Each of two rear casters on a plate-cutting carriage swivels on a stem in an upright 16 mm bore, 41 mm deep from its open lower mouth. Below the mouth sits the wheel's fork, whose top plate is 2 mm thick with an 8 mm hole, and an M5 hand screw comes in from the side 30 mm above the mouth: tightened it locks the caster, eased by a turn and a half it lets it turn all round, yet the caster must not fall out when the carriage is lifted. The wheel touches the ground 14 mm off the stem's axis and may take 80 N as the machine is set down; the shop is dusty, and we need 6,000 a year.

The stem must turn, lock and stay in with one screw. A groove 6 mm wide and 13 mm in diameter faces the screw, 30 mm up. It is 1.5 mm deep, while a turn and a half of M5 withdraws the tip 1.2 mm, so the eased screw still catches the groove's edge.

The body is 15.95 mm in diameter and 40 mm long. That leaves 1 mm above it, so the fork's top plate takes the weight on the bore's rim rather than the stem's end.

A 7.9 mm spigot, 2 mm long, drops into the fork's hole and is plug-welded flush. With 80 N at 14 mm it bends at 23 MPa, even without help from the shoulder. S235 welds readily. The stem is turned, and zinc plated with its fork after welding.

The model, in CadQuery:

```python
"""Caster stem."""

import cadquery as cq

PLAY = 0.05  # running fits, off the shaft
RIM = 44
JOURNAL_D = 8
STEM_D = 16
STEM_L = 40
STEM_SCREW_Z = 74
STEM_GROOVE_D, STEM_GROOVE_W = 13, 6  # eased by up to a turn and a half, the wing screw's tip still keeps the stem in
FORK_T = 2


def groove(rim, floor, z0, z1):
    """A square groove in a profile that rises along z."""
    return [(rim, z0), (floor, z0), (floor, z1), (rim, z1)]


def stem_profile(d, z0, z1, spigot, *between):
    """A shaft from z0 to z1 whose 8 mm spigot is plug-welded in a plate."""
    r, q = (d - PLAY) / 2, (JOURNAL_D - 0.1) / 2
    return [(0, z0 - spigot), (q - 0.4, z0 - spigot), (q, z0 - spigot + 0.4), (q, z0), (r, z0), *between, (r, z1 - 0.8), (r - 0.8, z1), (0, z1)]


STEM_GROOVE = ((STEM_D - PLAY) / 2, STEM_GROOVE_D / 2, STEM_SCREW_Z - RIM - STEM_GROOVE_W / 2, STEM_SCREW_Z - RIM + STEM_GROOVE_W / 2)
CASTER_STEM = stem_profile(STEM_D, 0, STEM_L, FORK_T, *groove(*STEM_GROOVE))

result = cq.Workplane("XZ").polyline(CASTER_STEM).close().revolve(360, (0, 0), (0, 1))
```
